Design the piece that joins a gear's output to the next link of a robot arm. There are three in each arm, so 1,800 a year.

Zero is the gear's output face; plus points away from the gear. The output is 54 mm across, with twelve M3 threads on a 44 mm circle from 15 degrees, and a 3 mm dowel at 90 degrees standing 4 proud. The gear's fixed body, 64 across, lies round and behind it, and ends at -5. Its screw heads, on a 74 circle, reach up to -28.

The next link is an aluminium housing with an 81 H6 bore. The bore starts at -31.5 and ends at -17 on a shoulder that narrows to 79.6. At -23.5 it has eleven radial M3 screw holes, 30 degrees apart, and a slot for a 3 mm clocking pin at 0 degrees. A plug 9.5 across stands in the centre, and its cable, 5.4 thick at the plug, leaves sideways at 180 degrees with its lower edge at 5.3. The joint may see a torque of 93 N m. No play is allowed.

The gear's output is small and far forward, and the housing's seat is large and lies behind it. So the flange is a cup, turned over the gear's body from 7075-T6 bar.

Its plate is 5 mm thick, which lets the cable leave 0.3 mm above it, through the 5.9 mm between two screw heads. A 54 mm recess, 3 deep, centres it on the output, and twelve M3 screws hold it. They must be of class 12.9 and tightened to 2 N m: at a friction of 0.15, 93 N m asks 93,000 / (12 × 22 × 0.15) = 2,350 N of each, and they give about 3,300 N. The dowel hole has lead-ins at both ends, because the dowel enters before the recess does.

The skirt has a 66 mm bore, 1 mm clear of the fixed body, and a 2.5 mm wall: 93 N m gives 93,000 / 17,800 = 5 MPa in torsion. It ends in a thick ring, 81.07 across, that is shrunk into the housing and stops on its shoulder, so there is no play. The ring's 7.5 mm wall takes the radial threads and the pin. It ends 0.5 above the gear's screw heads.

The part in FreeCAD (millimetres):

```python
"""Output flange. z = 0 is the gear's seat; the gear's output face, the brief's zero, lies at z = 38."""

import math
import FreeCAD as App
import Part
from FreeCAD import Vector

GAP = 1  # the joint's nominal turning gap; the housing on each side ends 0.5 short of it, so they stand 2 apart
CLEAR = 3.4
RUN = 0.03
TIGHT = 0.02
EDGE = 0.3
PIN_D = 3  # clocking pins
MOUTH_DEPTH = 15
MOUTH_ROW = 8.5  # from the gap's edge to the eleven radial M3 screws and the clocking pin
CABLE_HOLE_D = 16
CASE_D, SHRINK = 81, 0.07
FLANGE, SCREWS = 7, 12
OUT_D, OUT_Z, OUT_PCD = 54, 38, 44
SPLIT_Z = 5.5
OUT_RIM_D = 66
OUT_PLATE_D = 71
OUT_PLATE = 5
OUT_PILOT = 3
OUT_PIN_ANGLE = 90
OUT_ROW_Z, OUT_STEP_Z = SPLIT_Z + GAP / 2 + MOUTH_ROW, SPLIT_Z + GAP / 2 + MOUTH_DEPTH

X, Z = Vector(1, 0, 0), Vector(0, 0, 1)


def direction(angle):
    return Vector(math.cos(math.radians(angle)), math.sin(math.radians(angle)), 0)


def outline(profile):
    """A turned profile of (diameter, z) or (diameter, z, chamfer) as points in the XZ plane."""
    corners, points = [Vector(p[0] / 2, 0, p[1]) for p in profile], []
    for k, (p, here) in enumerate(zip(profile, corners)):
        sides = (corners[k - 1], corners[(k + 1) % len(corners)])
        points += [here + (side - here).normalize() * p[2] for side in sides] if len(p) > 2 else [here]
    return points


def turned(points, base, axis):
    return Part.Face(Part.makePolygon(points + points[:1])).revolve(base, axis, 360)


def output_flange_profile():
    low, top, tight = FLANGE + 3.5, OUT_Z + OUT_PLATE, CASE_D + SHRINK
    return [(CABLE_HOLE_D, top, 1), (OUT_PLATE_D, top, 1), (OUT_PLATE_D, OUT_STEP_Z), (tight, OUT_STEP_Z, 0.2), (tight, low, EDGE), (OUT_RIM_D, low, EDGE),
            (OUT_RIM_D, OUT_Z - OUT_PILOT), (OUT_D, OUT_Z - OUT_PILOT, EDGE), (OUT_D, OUT_Z), (CABLE_HOLE_D, OUT_Z)]


def output_pin_hole():
    """Reamed through, with a lead-in at each end."""
    r, top = (PIN_D + RUN) / 2, OUT_Z + OUT_PLATE
    wall = [(0, top + 1), (r + EDGE, top + 1), (r + EDGE, top), (r, top - EDGE),
            (r, OUT_Z + EDGE), (r + EDGE, OUT_Z), (r + EDGE, OUT_Z - 1), (0, OUT_Z - 1)]
    hole = turned([Vector(x, 0, z) for x, z in wall], Vector(), Z)
    return hole.translated(direction(OUT_PIN_ANGLE) * (OUT_PCD / 2))


def clocking_pin_hole():
    """Reamed 4 deep into the rim, over the tip of its pilot drill."""
    d, depth = PIN_D - TIGHT, 4
    r, pilot = d / 2, (round(d, 1) - 0.2) / 2
    wall = [(1, 0), (1, r + EDGE), (0, r + EDGE), (-EDGE, r), (-depth, r),
            (-depth, pilot), (-depth - 0.6, pilot), (-depth - 0.6 - 0.6 * pilot, 0)]
    return turned([Vector(CASE_D / 2 + x, y, OUT_ROW_Z) for x, y in wall], Vector(0, 0, OUT_ROW_Z), X)


def output_flange_holes():
    holes = []
    for k in range(SCREWS):
        spot = direction(180 / SCREWS + 360 * k / SCREWS) * (OUT_PCD / 2)
        holes.append(Part.makeCylinder(CLEAR / 2, OUT_PLATE + 2, spot + Z * (OUT_Z - 1)))
    holes.append(output_pin_hole())
    # M3 between the gear's screws; the clocking pin has the first place
    for k in range(1, SCREWS):
        out = direction(360 * k / SCREWS)
        holes.append(Part.makeCylinder(3 / 2, 8.5 + 1, out * (CASE_D / 2 + 1) + Z * OUT_ROW_Z, out * -1))
    holes.append(clocking_pin_hole())
    return holes


flange = turned(outline(output_flange_profile()), Vector(), Z)
flange = flange.cut(output_flange_holes()).removeSplitter()

result = flange
Part.show(result)
```
